An operator sits at our machine and rests both arms on a ledge in front of it. This part is the ledge's upper surface, and it also fixes the ledge to the cabinet.

Datum: the cabinet's front face, at the ledge's upper surface. Two corner posts, centred at x ±612.5, have M6 threads 33 and 77 mm below the datum. A skirt of 1.52 mm sheet, welded on and flush on top, surrounds the front and sides. Outside it measures 1,300 mm wide and 270 deep, with front corners of 90 mm radius. Stiffeners can be welded underneath. In each rear corner a steel plate 6.35 mm thick, 72 wide and 91 high is welded to this part and to the skirt, and the heads of the M6 screws bear on it. The doors' upper edges pass 98 mm below the surface.

A person may put 300 N on the front edge, even at one end. No joint or bolt head may show on the surface. 120 a year, indoors.

A person leaning on the edge tries to tip the ledge off the cabinet, so the fixing needs height. I fold the rear edge down into a leg 95 mm high, 3 mm above the doors. About its lower edge the screws have levers of 62 and 18 mm. With 300 N at one end, 270 mm out, the upper screw there takes 1.2 kN. The leg's thin sheet would bend under that pull, so the screws' heads bear on the 6.35 mm plates, which pass it on to the skirt.

The surface and the leg are one piece of 1.52 mm DC01. The fold leaves no seam where arms rest, and the four M6 screws pass through 6.6 mm holes in the leg, out of sight.

The plan fits inside the skirt: 1,297 mm wide, 268.5 deep, with corners of 88.5 mm radius. The skirt then covers the cut edge and is welded to it all round.

It is laser-cut, folded once, welded, ground flush along the skirt so that no joint shows, and then coated. The sheet alone would dent between its edges, so it relies on the stiffeners welded beneath.

CAD program (build123d, mm):

```python
"""Apron top."""

import math
from build123d import *

SHEET = 1.52
PLATE = 3.04
BEND_R = {SHEET: 1.6, PLATE: 3.2}
NOTCH = 4  # corner relief of folded boxes
CLEAR = {3: 3.4, 4: 4.5, 5: 5.5, 6: 6.6, 12: 13.5}
FRONT = (0, -1, 0)
BACK = (0, 1, 0)
DOWN = (0, 0, -1)
UP = (0, 0, 1)
SIDES = (-1, 1)
CUT = Mode.SUBTRACT
WIDTH = 1300
HALF = WIDTH / 2
POST = 75
APRON_Z, APRON_H, APRON_D, CORNER_R = 655, 95, 270, 90
APRON_BOLT_X = HALF - POST / 2
APRON_BOLT_Z = (578, 622)


def facing(at, way):
    return Location(Plane(at, z_dir=way))


def holes(d, places, way, depth):
    with Locations(*[facing(p, way) for p in places]):
        Cylinder(d / 2, depth, align=(Align.CENTER, Align.CENTER, Align.MIN), mode=CUT)


def setback(t, angle=90):
    return (BEND_R[t] + t) * math.tan(math.radians(angle / 2))


def bend_section(plane, height, t, angle):
    """A bend and its leg. The sheet comes along x to its outer corner at the origin, and the leg turns toward y."""
    outer, back = BEND_R[t] + t, setback(t, angle)
    centre, leg = Vector(-back, outer), Vector(height - back, 0).rotate(Axis.Z, angle)
    outside, inside = ([centre + Vector(0, -r).rotate(Axis.Z, a) for a in (0, angle / 2, angle)] for r in (outer, outer - t))
    with BuildSketch(plane) as section:
        with BuildLine():
            ThreePointArc(*outside)
            Polyline(outside[2], outside[2] + leg, inside[2] + leg, inside[2])
            ThreePointArc(*inside)
            Line(inside[0], outside[0])
        make_face()
    return section.sketch


def flange(middle, length, out, up, height, t=SHEET, angle=90, ears=0):
    """Folds a sheet's edge. middle lies on the outer corner line; out leaves the sheet, up is where the leg goes; ears widen the leg."""
    plane = Plane(middle, x_dir=out, z_dir=Vector(out).cross(Vector(up)))
    with Locations(plane.location):
        Box(setback(t, angle), t, length, align=(Align.MAX, Align.MIN, Align.CENTER), mode=CUT)
    extrude(bend_section(plane, height, t, angle), length / 2, both=True)
    if ears:
        with Locations(plane.location * Pos(0, NOTCH, 0)):
            Box(t, height - NOTCH, length + 2 * ears, align=(Align.MAX, Align.MIN, Align.CENTER))


def nose(depth, inset, z, amount, mode=Mode.ADD):
    """The ledge's plan: from y = 0 forward, with two round corners."""
    with BuildSketch(Plane.XY.offset(z)) as plan:
        Rectangle(WIDTH - 2 * inset, depth - inset, align=(Align.CENTER, Align.MAX))
        fillet(plan.vertices().group_by(Axis.Y)[0], CORNER_R - inset)
    extrude(plan.sketch, amount, dir=UP, mode=mode)


with BuildPart() as top:
    nose(APRON_D, SHEET, -SHEET, SHEET)
    flange((0, 0, 0), WIDTH - 2 * SHEET, BACK, DOWN, APRON_H)
    holes(CLEAR[6], [(s * APRON_BOLT_X, 0, z - APRON_Z) for s in SIDES for z in APRON_BOLT_Z], FRONT, SHEET)

result = top.part
```
